The fixed fin of a drone is formed by two 1.2 mm ABS half shells that meet along its centre plane. Design the piece that backs their seam inside the leading edge. From the foot of that edge, the inside of the skins runs through these points: 22 mm up and 43 aft, 81 up and 125 aft, 127 up and 184 aft, 152 up and 226 aft. The section is a symmetrical aerofoil with NACA four-digit thickness, and its chord inside the skins shortens from 266 mm at the foot to 71 mm at the top. Its greatest inside thickness falls from 21 mm at the foot to 5 mm at the top. A side gust at cruise speed loads the whole fin with about 9 N. The piece is glued to both halves as they close, and one is needed for each of 100 aircraft a year.

A butt joint between two 1.2 mm edges has almost no glue area, so the strip gives both halves a surface to bond to.

It fills the nose of the section to 12 mm behind the leading edge, with 0.12 mm left for glue on each side. It is solid: the space narrows from about 11.5 mm to about 5.5 mm, and hollowing it would save only part of roughly 9 g.

The leading edge leans back about 56° from vertical. Ends cut level would run out to 34° wedges that chip, so both ends are square to the edge. The strip is about 245 mm long.

The edge is curved and its section changes all the way up. PA12 powder printing makes that shape directly, where a mould for 100 strips a year would not pay.

The part in build123d (millimetres):

```python
"""Fin strip. Its ends are square to the swept leading edge.

x runs up, y aft and z across the fin; the foot of the leading edge lies at x = 378, y = 1836.
"""

import math
from bisect import bisect
from build123d import *

GLUE = 0.12
LAP, LAP_WALL = 12, 1  # the strip's depth behind the leading edge, along the level chord; the wall of a hollow strip, not used here
FOIL_EDGE = 0.3  # half the trailing edge inside the skins
TAIL_FOIL = dict(thick=0.12, camber=0)
STAB_ROWS = [(103, 1896, 2098, 202, 0), (497, 2005, 2129, 124, 0)]
TAIL_FOOT_ROWS = [STAB_ROWS[-1], (509, 2009, 2130, 112, 0), (518, 2015, 2130, 50, 0)]
TAIL_ROOT_ROWS = [(20, 1775, 2104, 202, 0), (45, 1828, 2102, 202, 0), (60, 1857, 2101, 202, 0), (78, 1880, 2099, 202, 0), STAB_ROWS[0]]
FIN_ROWS = [(332, 1730, 2094, 340, 0), (378, 1836, 2102, 178, 0), (400, 1879, 2106, 148, 0), (459, 1961, 2117, 105, 0), (505, 2020, 2127, 72, 0), (530, 2062, 2133, 44, 0)]


def curve(rows, warp=float):
    """The values of rows at any station, on a natural cubic spline."""
    knots = [warp(row[0]) for row in rows]
    steps = [b - a for a, b in zip(knots, knots[1:])]
    columns, bends = list(zip(*rows))[1:], []
    for values in columns:
        upper, right = [0], [0]
        for i in range(1, len(steps)):
            pivot = 2 * (steps[i - 1] + steps[i]) - steps[i - 1] * upper[-1]
            turn = (values[i + 1] - values[i]) / steps[i] - (values[i] - values[i - 1]) / steps[i - 1]
            upper.append(steps[i] / pivot)
            right.append((6 * turn - steps[i - 1] * right[-1]) / pivot)
        bend = [0] * len(knots)
        for i in range(len(steps) - 1, 0, -1):
            bend[i] = right[i] - upper[i] * bend[i + 1]
        bends.append(bend)

    def at(station):
        i = min(max(bisect(knots, warp(station)) - 1, 0), len(steps) - 1)
        b = (warp(station) - knots[i]) / steps[i]
        a = 1 - b
        return [a * v[i] + b * v[i + 1] + ((a**3 - a) * m[i] + (b**3 - b) * m[i + 1]) * steps[i] ** 2 / 6 for v, m in zip(columns, bends)]
    return at


def spaced(first, last, count, power=1):
    """Stations from first to last, evenly spaced in their root of that power."""
    return [(first ** (1 / power) + (last ** (1 / power) - first ** (1 / power)) * k / count) ** power for k in range(count + 1)]


def solve(rising, low, high):
    """Where a rising function passes zero."""
    for _ in range(24):
        middle = (low + high) / 2
        low, high = (low, middle) if rising(middle) > 0 else (middle, high)
    return middle


def normal(surface, u, t):
    return (surface(u + 0.01, t) - surface(u - 0.01, t)).cross(surface(u, t + 1e-4) - surface(u, t - 1e-4)).normalized()


def lifted(surface, u, t, out, axis):
    """The point that lies out beyond the surface, in the same section."""
    if not out:
        return surface(u, t)
    way = normal(surface, u, t)
    way -= axis * way.dot(axis)
    return surface(u, t) + way * (out / way.dot(way))


def trace(point, first, last, count):
    """A spline along point(t)."""
    ways = [(point(t + 1e-3) - point(t - 1e-3)) * (500 * (last - first) / count) for t in (first, last)]
    return Edge.make_spline([point(t) for t in spaced(first, last, count)], ways, parameters=list(range(count + 1)), scale=False)


def closed(*edges):
    """The edges in their order, with straight lines over the gaps between them."""
    loop = []
    for edge, after in zip(edges, edges[1:] + edges[:1]):
        loop.append(edge)
        if (edge @ 1 - after @ 0).length > 1e-5:
            loop.append(Edge.make_line(edge @ 1, after @ 0))
    return Wire(loop)


def facing(point, up, ahead):
    """A place with its z along up and its y toward ahead."""
    return Location(Plane(point, x_dir=Vector(ahead).cross(Vector(up)), z_dir=up))


def block(x0, x1, y0, y1, z0, z1):
    return Solid.make_box(x1 - x0, y1 - y0, z1 - z0, Plane((x0, y0, z0)))


X_AXIS = Vector(1, 0, 0)
Z_AXIS = Vector(0, 0, 1)


def aerofoil(rows, thick, camber, warp=float):
    """The surface inside a wing's skins: t runs from the trailing edge below (-1) round the nose to the trailing edge above (1)."""
    plan = curve(rows, warp)

    def surface(x, t):
        lead, trail, height, rise = plan(x)
        s = t * t
        half = 5 * thick * (0.2969 * t + math.copysign(1, t) * s * (-0.126 - 0.3516 * s + 0.2843 * s**2 - 0.1036 * s**3))  # NACA four-digit thickness
        return Vector(x, lead + (trail - lead) * s, rise + height * (half + 4.88 * camber * s * (1 - s) * (1 - 0.38 * s)) + FOIL_EDGE * t * s)
    return surface


def foil(surface, x, t, out=0):
    return lifted(surface, x, t, out, X_AXIS)


def foil_t(surface, x, y):
    return solve(lambda t: surface(x, t).Y - y, 0, 1)


def nose_strip(surface, stations, reach=LAP, wall=LAP_WALL):
    """Lies inside a leading edge, reach deep along the chord; without a wall it is solid."""
    sections = []
    for x in stations:
        t = foil_t(surface, x, surface(x, 0).Y + reach)
        faces = [trace(lambda t: foil(surface, x, t, -GLUE), -t, t, 12)] + [trace(lambda t: foil(surface, x, t, -GLUE - wall), t, -t, 12) for _ in range(bool(wall))]
        sections.append(closed(*faces))
    return Solid.make_loft(sections)


TAIL_FOOT, TAIL_ROOT, FIN = (aerofoil(rows, **TAIL_FOIL) for rows in (TAIL_FOOT_ROWS, TAIL_ROOT_ROWS, FIN_ROWS))

stations = spaced(FIN_ROWS[1][0] + 4, FIN_ROWS[-1][0] - 2, 8)
root, tip = FIN(stations[0], 0), FIN(stations[-1], 0)
with BuildPart() as strip:
    add(nose_strip(FIN, stations, wall=0))
    add(facing(root, Z_AXIS, tip - root) * block(-40, 40, LAP, (tip - root).length - 1, -20, 20), mode=Mode.INTERSECT)

result = strip.part
```
